This part carries two lenses and slides 3.6 mm either way in a 21 mm barrel bore. Datum: the axis of its two opposed drive pins, z toward the eye.

Each pin has a 2.35 mm head that seats at 10.47 mm radius, and an M1.6 shank 2.2 mm long, plain for its first 0.35 mm. The lenses and their spacer, up to 18.44 mm across with a 16.5 mm aperture, stack from z = 6.16 to 13.76. They are loaded from the eye end, under an M19 × 0.5 ring, 3 mm long.

The barrel's pin slots must stay covered against light over the whole stroke: z = −8.45 to 8.45 on the cell. A field stop limits it at z = −9.2. Locking screws press on the barrel, and may dent it inward, from z = 9.05 outward with the cell fully out. The pins may push with 31 N each. −10 to +40 °C; 6,000 a year.

The cell must slide freely, yet pass under a barrel wall that may be dented. So only its inner 14.5 mm is a guide, 20.94 mm across with 0.06 mm of play. The rest is a 20.6 mm nose, and the guide ends at z = 5.8, well short of the locking screws.

The cell runs from z = −8.7 to 17.3. That covers the slots throughout; at the inner end of travel the nose covers the last part, with a 0.2 mm gap.

It is turned from 6061-T6 and anodised black. An 18.5 mm bore meets the 16.5 mm one in a shoulder for the first lens, and the M19 thread is 4.1 mm deep from the eye end. The thinnest wall, outside that thread, is 0.8 mm.

The pin holes lie where the wall is 2.2 mm, so the shanks do not enter the light path. A plain mouth, 1.7 × 0.4 mm, lets the heads seat.

The part in CadQuery (millimetres):

```python
"""Eyepiece cell, with z toward the eye.

Its origin is the centre of its inner end, 8.7 mm inward of the pins' axis.
Each ..._AT is measured along the light from the point where the finder's prism folds it.
"""

from math import sqrt
import cadquery as cq

LENS_D = 18.5
LENS_CLEAR_D = 16.5
FIELD_LENS_AT, FIELD_LENS_R = 52, -250  # first vertex and its curve


def sag(r, d):
    return r * (1 - sqrt(1 - (d / 2 / r) ** 2))


PLAY = 0.06
EDGE = 0.2
SCREW_D = 1.6
SLIDE_D = 21
CELL_AT, CELL_L, CELL_NOSE_D = 37, 26, 20.6  # drawn at zero dioptres
CELL_GUIDE_L = 14.5
PIN_AT = 45.7
PIN_LEAD_D, PIN_LEAD = 1.7, 0.4  # plain mouth of the pins' holes
RETAINER_D = 19
RETAINER_THREAD_L = 4.1
CELL_SEAT = round(FIELD_LENS_AT + sag(FIELD_LENS_R, LENS_CLEAR_D), 2) - CELL_AT
CELL_STEP = (SLIDE_D - PLAY - CELL_NOSE_D) / 2

# Guide and nose
cell = (
    cq.Workplane("XY")
    .circle((SLIDE_D - PLAY) / 2)
    .extrude(CELL_GUIDE_L)
    .faces("<Z").edges().chamfer(EDGE)
    .faces(">Z").edges().chamfer(CELL_STEP - 0.01)
)
nose = (
    cq.Workplane("XY", origin=(0, 0, CELL_GUIDE_L))
    .circle(CELL_NOSE_D / 2)
    .extrude(CELL_L - CELL_GUIDE_L)
    .faces(">Z").edges().chamfer(EDGE)
)
cell = cell.union(nose)

# Aperture, lens seat and retainer thread
cell = (
    cell.faces(">Z").workplane(origin=(0, 0, CELL_L)).hole(LENS_CLEAR_D)
    .faces(">Z").workplane(origin=(0, 0, CELL_L)).hole(LENS_D, CELL_L - CELL_SEAT)
    .faces(">Z").workplane(origin=(0, 0, CELL_L)).hole(RETAINER_D, RETAINER_THREAD_L)
)

# Pin holes, one on each side
pin_plane = cq.Workplane("YZ", origin=(0, 0, PIN_AT - CELL_AT))
pin_holes = pin_plane.circle(SCREW_D / 2).extrude(SLIDE_D, both=True)
lead = (
    pin_plane.workplane(offset=(SLIDE_D - PLAY) / 2 - PIN_LEAD)
    .circle(PIN_LEAD_D / 2)
    .extrude(PIN_LEAD + 1)
)
cell = cell.cut(pin_holes).cut(lead).cut(lead.mirror("YZ"))

result = cell
```
